A head carries filled bottles from a belt across to open cases, and now and then one drips or leaks. I want something under that path to catch it. One per machine.

It rests on two cross beams, 80 mm wide and 1,040 mm apart, each with an M8 nut on the tray's middle line. Measured from the first beam, the head covers +120 to +920 mm. The catcher should also come out through the cell's clear end wall at -280 mm, so that the operator sees a leak without opening a door. The slit there will be cut to suit.

Sideways there are 221 mm between the feet of a lifting cylinder and the flange of the bottle conveyor. Sugar, juice and mild cleaner will sit in it, and it gets wiped by hand.

A shallow open channel is the easiest shape to wipe, and one folded sheet makes it without a weld. I use 304, 2 mm thick, for the juice and cleaner, laser-cut and bent twice.

It is 190 mm wide, so 31 mm of the free width remains in all for fitting it between cylinder and conveyor. The sides are 25 mm high, which also stiffens the sheet over the 1,040 mm between the beams.

The length is 1,650 mm. From the first beam it runs 570 mm back, so about 280 mm shows beyond the clear wall, and 1,080 mm forward, to the outer edge of the second beam. That covers the head's whole width. Two 9 mm holes in the floor take the M8 screws. It is meant for drips and leaks: a broken bottle can splash past it, and several will overflow it.

A level tray doesn't reliably show the operator a leak. Juice spreads both ways on a level floor, and from the head's middle the open inner end is 560 mm away but the clear wall 800 mm, so it drips into the cell first. So a 10 mm stainless spacer lies under the tray at the second beam, with a screw 10 mm longer, and the floor falls toward the operator. The tray then sits 3 mm lower at the slit, and I ask the wall's designer to leave room for that.

A 2 mm plate, 185 mm wide and 18 mm high, closes the outer end. Its lower corners are cut off by 2 mm to clear the bends, and it is sealed in with silicone once that end is through the slit. The inner end stays open and lies 16 mm higher than the outer one, so the tray holds about 2.4 litres (186 x 1,650 x 16 / 2 mm³) before it runs over into the cell. Juice can also seep past the screws into the beams, so a sealing washer lies under each screw head.

Laser-cut edges are sharp, and this tray is wiped by hand and sticks out beyond the wall. All cut edges are therefore deburred, and the four top corners are rounded to 5 mm.

The model, in CadQuery:

```python
"""Drip tray. Its x runs from the outer end, 570 before the middle of the first beam, and its underside is z = 0.

TRESTLE_X (the beams' middles) and TRAY_AT (the tray's outer end and middle line) are places in the machine.
A spacer of 10 at the second beam tilts the tray toward its outer end. All cut edges are deburred.
"""

import cadquery as cq

TRESTLE_X = (1520, 2560)
TRAY, TRAY_AT = (1650, 190, 25), (950, 1360)
CLEAR = {3: 3.4, 4: 4.5, 5: 5.5, 6: 6.6, 8: 9, 10: 11, 12: 13.5, 16: 17.5}

long, wide, high = TRAY
t, r = 2, 2  # sheet thickness and inner bend radius
UP = (False, True, False)

inside = (
    cq.Workplane("XY", origin=(0, 0, t))
    .box(long, wide - 2 * t, high - t, centered=UP)
    .edges("|X and <Z")
    .fillet(r)
)
holes = (
    cq.Workplane("XY")
    .pushPoints([(x - TRAY_AT[0], 0) for x in TRESTLE_X])
    .circle(CLEAR[8] / 2)
    .extrude(t)
)
tray = (
    cq.Workplane("XY")
    .box(long, wide, high, centered=UP)
    .edges("|X and <Z")
    .fillet(r + t)
    .cut(inside)
    .cut(holes)
    .edges("|Y and >Z")
    .fillet(5)  # the top corners, for the hands that wipe it
)

# sealed in once the outer end is through the slit; the sealant is left off
end_plate = (
    cq.Workplane("XY", origin=(0, 0, t))
    .box(2, wide - 5, 18, centered=UP)
    .edges("|X and <Z")
    .chamfer(2)
)

result = tray.union(end_plate)
```
